Two of these carry each fixed conveyor rail of a placement machine above its cast deck. Measure in mm from the deck and from the rail's upright back face.

- Rail: two screw points, 22 apart, 80 above the deck.
- Deck: flat and machined; 98 of it are free behind the rail.
- Load: boards are clamped upward against the rail. One post may have to take the full 362 N, acting up to 17 in front of the rail's back.
- The space below the rail and in front of it belongs to moving parts. To one side, a moving leg passes 32 from the post's centre line.
- The post sets the rail's height and keeps it upright.
- The same piece should serve both ends of the rail.
- Quantity: 1,200 a year.

The space under the rail is taken, so the post is an angle that stands behind it with its foot pointing away from the lane.

The web is 12 thick and 90 high, with two holes for M5 at height 80. The foot is 10 thick, reaches 36 back, and has two holes for M6 at 27, where a key comes down freely behind the web.

The holes are 5.5 through the web and 6.6 through the foot, each pair 22 apart and centred on the width. Without them the post couldn't be screwed to rail or deck.

Clamping tries to tip the post back, away from the lane. The foot is weakest across its two 6.6 holes: 362 x (17 + 27)/(26.8 x 10²/6) = 36 MPa, far below what 6061-T6 bears.

At 40 wide it stays 12 clear of the passing leg. It is symmetrical, so one piece fits both ends.

The outline is milled from plate lying on its side. Foot and web are thus cut in one set-up and stand square to each other, which keeps the rail upright. The inner corner has a radius of 5.

The model, in FreeCAD:

```python
"""Rail post."""

import FreeCAD as App
import Part
from FreeCAD import Vector

BED_Z = 750
RAIL_BOLT_Z = 830
LEG_T = 12
LEG_TOP = RAIL_BOLT_Z + 10

wide = 40
foot = 36
high = LEG_TOP - BED_Z
thick = 10
screw_pitch = 22
foot_screw_y = -27

points = [(0, 0), (0, high), (-LEG_T, high), (-LEG_T, thick), (-foot, thick), (-foot, 0)]
corners = [Vector(-wide / 2, y, z) for y, z in points]
profile = Part.Face(Part.makePolygon(corners + corners[:1]))
angle = profile.extrude(Vector(wide, 0, 0))

inner_corner = Vector(0, -LEG_T, thick)
angle = angle.makeFillet(5, [e for e in angle.Edges if e.CenterOfMass.distanceToPoint(inner_corner) < 1e-4])

# Clearance holes: M5 through the web to the rail, M6 through the foot to the deck
for x in (-screw_pitch / 2, screw_pitch / 2):
    angle = angle.cut(Part.makeCylinder(5.5 / 2, LEG_T + 2, Vector(x, -LEG_T - 1, RAIL_BOLT_Z - BED_Z), Vector(0, 1, 0)))
    angle = angle.cut(Part.makeCylinder(6.6 / 2, thick + 2, Vector(x, foot_screw_y, -1), Vector(0, 0, 1)))

result = angle
Part.show(result)
```
